This sliding part of an electric lantern holds the globe down, carries the lamp and lets warm air out. Downwards from the underside of its rain cap, it passes two guide holes of 54.6 mm at 22.5 and 47.5 mm, each with a round tongue reaching in to radius 25.3 mm; a spring of 57.9 mm bore pushes on it at 72 mm with up to 10.6 N, and the globe's 75 mm mouth begins at 94.5 mm, with a 45 degree shoulder widening below it. A steel bush with a 10 mm shank and flats 8.5 mm apart hangs a 38 mm lampholder and a 45 mm bulb inside, bulb changes twist it with 2 N m, it rises 24 mm, openings must stop a 12.5 mm probe, the bulb should have 5 mm of air, and 100,000 are needed a year.

Everything hangs on one deep shell, so I draw it in 0.5 mm DC01 in four stages with one anneal, then pierce it and roll the rim. The sleeve is 54 mm across, 0.3 mm clear of its guides. At 72 mm down it steps out to 65 mm, which seats the spring, and then opens into a bell whose beaded edge sits on the globe's 45 degree shoulder and centres it.

A groove 2 mm deep runs on the two tongues and takes the bulb's torque. The top hole has flats 8.7 mm apart, so the bush cannot turn either.

Four windows of 27 x 9 mm let air out above the upper guide. Their 9 mm height stops the probe. They leave four pillars about 14 mm wide, and the groove runs down one of them.

The groove costs air: less than 3 mm is left there beside the bulb, short of the 5 mm wanted. So the lower guide must lose its tongue, and the groove must end 47.5 mm down, above the bulb: with the part raised 24 mm, the upper tongue reaches only 47 mm down. The plain sleeve below leaves 5 mm beside the bulb, and the upper tongue takes the 2 N m alone, as 77 N at 26 mm radius.

The model, in FreeCAD:

```python
"""Chimney. Z points up; the underside of the rain cap, from which the brief measures down, lies at z = 279.5."""

from math import copysign, cos, radians, sin, tan
import FreeCAD as App
import Part
from FreeCAD import Vector

T = 0.5  # sheet
HEIGHT = 280
CHIMNEY_R, BELL_R, BEAD_R, BELL_Z, CHIMNEY_TURN = 27, 39.2, 42, 181, 52
SHOULDER_R = 32.5
SHOULDER_Z = 207.5
FLAT_R = 11.5
CHIMNEY = [(0, HEIGHT - T), (FLAT_R, HEIGHT - T, 10), (CHIMNEY_R, 276.3, 2), (CHIMNEY_R, SHOULDER_Z, 1), (SHOULDER_R, SHOULDER_Z, 1.5),
           (SHOULDER_R, 199, 4), (BELL_R, 191.2, 4)]
BELL_CURL = [(BELL_R, BELL_Z + T, 1), (BEAD_R - T, BELL_Z + T, 1), (BEAD_R - T, BELL_Z + 2.7, 1), (BELL_R + 0.3, BELL_Z + 2.7)]
KEY_R = 2.5
KEY_DEPTH = 2
KEY_TURN = 45
KEY_AT = CHIMNEY_R + KEY_R - KEY_DEPTH
WINDOW_W, WINDOW_H, WINDOW_Z, WINDOW_R = 27, 9, 267, 3
NIPPLE_HOLE = 10.3
NIPPLE_FLATS, FLATS_PLAY = 8.5, 0.2  # two flats key the bush in the chimney, and one seats the holder's lock screw
LOOP_TURN = 38


def polar(angle, r, z):
    return Vector(r * cos(radians(angle)), r * sin(radians(angle)), z)


def point(corner):
    """A corner's place in the XZ plane."""
    return Vector(corner[0], 0, corner[1])


def way(a, b):
    """The direction from one corner to another."""
    return (point(b) - point(a)).normalize()


def inner(corners, t=T):
    """The corners of a wall's other face, t to the right."""
    ways = [way(a, b) for a, b in zip(corners, corners[1:])]
    moved = []
    for corner, u, v in zip(corners, ways[:1] + ways, ways + ways[-1:]):
        shift = (u + v) * (t / (1 + u.dot(v)))
        moved.append((corner[0] + shift.z, corner[1] - shift.x, *(r + t * copysign(1, v.cross(u).y) for r in corner[2:])))
    return moved


def turned(corners):
    """The outline through the corners, turned about Z; a corner's third number is its radius."""
    edges = []
    last = point(corners[0])
    for before, corner, after in zip(corners, corners[1:], corners[2:] + corners[:1]):
        tip = point(corner)
        if len(corner) == 2:
            edges.append(Part.LineSegment(last, tip).toShape())
            last = tip
            continue
        way_in, way_out = way(before, corner), way(corner, after)
        half = way_in.getAngle(way_out) / 2
        reach = corner[2] * tan(half)
        start = tip - way_in * reach
        middle = tip + (way_out - way_in).normalize() * (corner[2] / cos(half) - corner[2])
        end = tip + way_out * reach
        edges.append(Part.LineSegment(last, start).toShape())
        edges.append(Part.Arc(start, middle, end).toShape())
        last = end
    edges.append(Part.LineSegment(last, point(corners[0])).toShape())
    return Part.Face(Part.Wire(edges)).revolve(Vector(0, 0, 0), Vector(0, 0, 1), 360)


def pressing(corners, t=T):
    """A round shell about Z."""
    return turned(corners + inner(corners, t)[::-1])


def filled(corners):
    """All that a round shell encloses."""
    end = corners[-1][:2]
    return turned([*corners[:-1], end, (0, end[1])])


def nipple_hole():
    """The chimney's hole, which keeps the bush from turning."""
    width, length = NIPPLE_FLATS + FLATS_PLAY, 2 * NIPPLE_HOLE
    flats = Part.makeBox(width, length, 4 * T, Vector(-width / 2, -length / 2, HEIGHT - 4 * T))
    return (
        Part.makeCylinder(NIPPLE_HOLE / 2, 4 * T, Vector(0, 0, HEIGHT - 4 * T))
        .common(flats)
        .rotated(Vector(0, 0, 0), Vector(0, 0, 1), LOOP_TURN - CHIMNEY_TURN)
    )


def groove(skin=0):
    """The rib of the die that sinks the chimney's groove."""
    return Part.makeCylinder(KEY_R + skin, HEIGHT - SHOULDER_Z, polar(KEY_TURN, KEY_AT, SHOULDER_Z - skin))


result = (
    pressing(CHIMNEY + BELL_CURL)
    .fuse(groove(T).common(filled(CHIMNEY)))
    .cut(groove())
    .cut(nipple_hole())
    .removeSplitter()
)

window = Part.makeBox(2 * BELL_R, WINDOW_W, WINDOW_H, Vector(-BELL_R, -WINDOW_W / 2, WINDOW_Z - WINDOW_H / 2))
window = window.makeFillet(WINDOW_R, [edge for edge in window.Edges if edge.BoundBox.XLength > BELL_R])
for angle in (0, 90):
    result = result.cut(window.rotated(Vector(0, 0, 0), Vector(0, 0, 1), angle))

Part.show(result)
```
